This shaft carries a robot's arm and turns it through 110°. Measure outward from the inboard face of the inner bearing.

- Two 6001 bearings (12 × 28 × 8) sit at 0 to 8 and 28 to 36 mm, with a loose spacer between their inner rings.
- The arm's aluminium hub, bore 12 mm, runs from 60 to 93 mm. It has a keyway for a 4 × 4 × 28 key. An M5 screw through the plate beyond it must hold the arm on.
- A 2.5 mm thick chain sprocket is centred at −11.75 mm. It has a 16.2 mm bore and four M4 clearance holes on a 12.5 mm radius.
- A potentiometer with an 8 mm push-on bore sits at −32 to −25 mm.
- Two fixed stop posts, hexagons 7 mm across flats, stand 150° apart at 22 mm radius, from −8 to 0 mm. At mid-travel the hub's keyway points midway between them, and the shaft must strike them at each end.

Peak torque is 13 N·m, and the chain then pulls 357 N. Two a year, indoors.

Everything sits on one axis, so I turn the shaft from C45 bar, 126 mm long. The weakest section is at the keyway. Counting only a 9.5 mm round core there, 13 N·m gives 77 MPa in shear, which C45 carries easily.

A 34 mm flange lies between sprocket and bearings. It has four M4 threads for the sprocket, which centres on a 15.95 mm pilot, and a short shoulder behind it seats on the inner ring. The flange is 9.5 mm thick because it also takes a 5 mm stop pin in a radial hole 11 mm deep. The pin points the same way as the key, so the stops fall evenly about mid-travel.

The journal is 12.005 mm for a light press in both bearings. Beyond them the shaft drops to 11.97 mm, so bearings and hub slide on freely. The outer end has an M5 thread 11 mm deep, and the inner end is an 8 mm stub for the potentiometer.

The part in FreeCAD (millimetres):

```python
"""Shoulder shaft."""

import math
import FreeCAD as App
import Part
from FreeCAD import Vector

CORE = {3: 2.5, 4: 3.3, 5: 4.2, 6: 5.0}
LEAD = 0.5  # lead-in chamfers
PLAY = 0.05  # a running fit, taken off the shaft
SEAT, JOURNAL = 0.02, 0.005  # the stop pin's hole is drawn this much under 5 mm (ream it to N7, 4.984 to 4.996), and the bearings' journal this much over 12 mm (k5)
ARM_X = 215
DECK_T = 3
DECK_X = 121
SPROCKET_T = 2.5
POT_BORE = 8
POT_Z = (3, 10)
SHOULDER_BEARING = (12, 28, 8, 17.1)  # 6001
CARTRIDGE_X = (140, 176)
STOP_PIN_D = 5
SHAFT_FLANGE_D, SHAFT_FLANGE_X, SHAFT_PILOT, SHAFT_SCREW_R = 34, (129.5, 139), 16, 12.5
KEY = 4
KEY_LENGTH = 28
KEY_DEPTH = 2.5
SHAFT_THREAD = 11
SHAFT_PIN_DEPTH = 11
ARM_INSIDE = (-10, 18)


def polar(r, degrees):
    return r * math.cos(math.radians(degrees)), r * math.sin(math.radians(degrees))


def blind_hole(spot, way, *steps):
    """A hole from spot along way that steps down through (radius, depth) and ends in a drill's point."""
    r, deep = steps[-1]
    hole = turned((0, 0), (steps[0][0], 0), *steps, (0, deep + 0.6 * r))
    return hole.transformed(App.Placement(spot, App.Rotation(Vector(0, 0, 1), way)).toMatrix())


def tapped(m, spot, way, depth):
    """A blind thread, with the tap drill's run-out beyond it."""
    return blind_hole(spot, way, (m / 2, depth), (CORE[m] / 2, depth), (CORE[m] / 2, depth + 3 * (m - CORE[m])))


def turned(*corners):
    """A section (radius, z) revolved about z; a third number chamfers that corner."""
    points = []
    for before, c, after in zip([corners[-1], *corners], corners, [*corners[1:], corners[0]]):
        p = Vector(c[0], 0, c[1])
        if len(c) > 2:
            points += [p + (Vector(q[0], 0, q[1]) - p).normalize() * c[2] for q in (before, after)]
        else:
            points.append(p)
    section = Part.Face(Part.makePolygon(points + [points[0]]))
    return section.revolve(Vector(0, 0, 0), Vector(0, 0, 1), 360)


def keyway(x, z, length, width, depth):
    """A round-ended slot along z, centred on z, that runs from x outward by depth."""
    w, low, high = width / 2, z - (length - width) / 2, z + (length - width) / 2
    a, b, c, d = Vector(x, w, low), Vector(x, w, high), Vector(x, -w, high), Vector(x, -w, low)
    edges = [
        Part.LineSegment(a, b).toShape(),
        Part.Arc(b, Vector(x, 0, high + w), c).toShape(),
        Part.LineSegment(c, d).toShape(),
        Part.Arc(d, Vector(x, 0, low - w), a).toShape(),
    ]
    return Part.Face(Part.Wire(edges)).extrude(Vector(depth, 0, 0))


SHAFT_SCREWS = (45, 135, 225, 315)
SHAFT_END = ARM_X + ARM_INSIDE[1]
KEY_X = SHAFT_END - 3 - KEY_LENGTH / 2


def make_shoulder_shaft():
    """z runs outward from the robot's middle, and the inboard face of the inner bearing is at z = 140; the key and the stop pin point along x."""
    r, (first, last), stub = (SHOULDER_BEARING[0] + JOURNAL) / 2, SHAFT_FLANGE_X, DECK_X - DECK_T - POT_Z[1] - 1
    pilot, slim = (SHAFT_PILOT - PLAY) / 2, (SHOULDER_BEARING[0] - 0.03) / 2
    shaft = turned(
        (0, stub), (POT_BORE / 2, stub, LEAD), (POT_BORE / 2, first - SPROCKET_T), (pilot, first - SPROCKET_T, LEAD), (pilot, first), (SHAFT_FLANGE_D / 2, first, LEAD),
        (SHAFT_FLANGE_D / 2, last, LEAD), (pilot, last), (pilot, CARTRIDGE_X[0]), (r, CARTRIDGE_X[0]), (r, CARTRIDGE_X[1]), (slim, CARTRIDGE_X[1] + 1),
        (slim, SHAFT_END, LEAD), (0, SHAFT_END))
    cuts = [Part.makeCylinder(4 / 2, last - first + 2, Vector(*polar(SHAFT_SCREW_R, a), first - 1)) for a in SHAFT_SCREWS]
    cuts.append(blind_hole(Vector(SHAFT_FLANGE_D / 2, 0, (first + last) / 2), Vector(-1, 0, 0), ((STOP_PIN_D - SEAT) / 2, SHAFT_PIN_DEPTH)))
    cuts.append(tapped(5, Vector(0, 0, SHAFT_END), Vector(0, 0, -1), SHAFT_THREAD))
    cuts.append(keyway(SHOULDER_BEARING[0] / 2 - KEY_DEPTH, KEY_X, KEY_LENGTH, KEY, KEY))
    for tool in cuts:
        shaft = shaft.cut(tool)
    return shaft


result = make_shoulder_shaft()
Part.show(result)
```
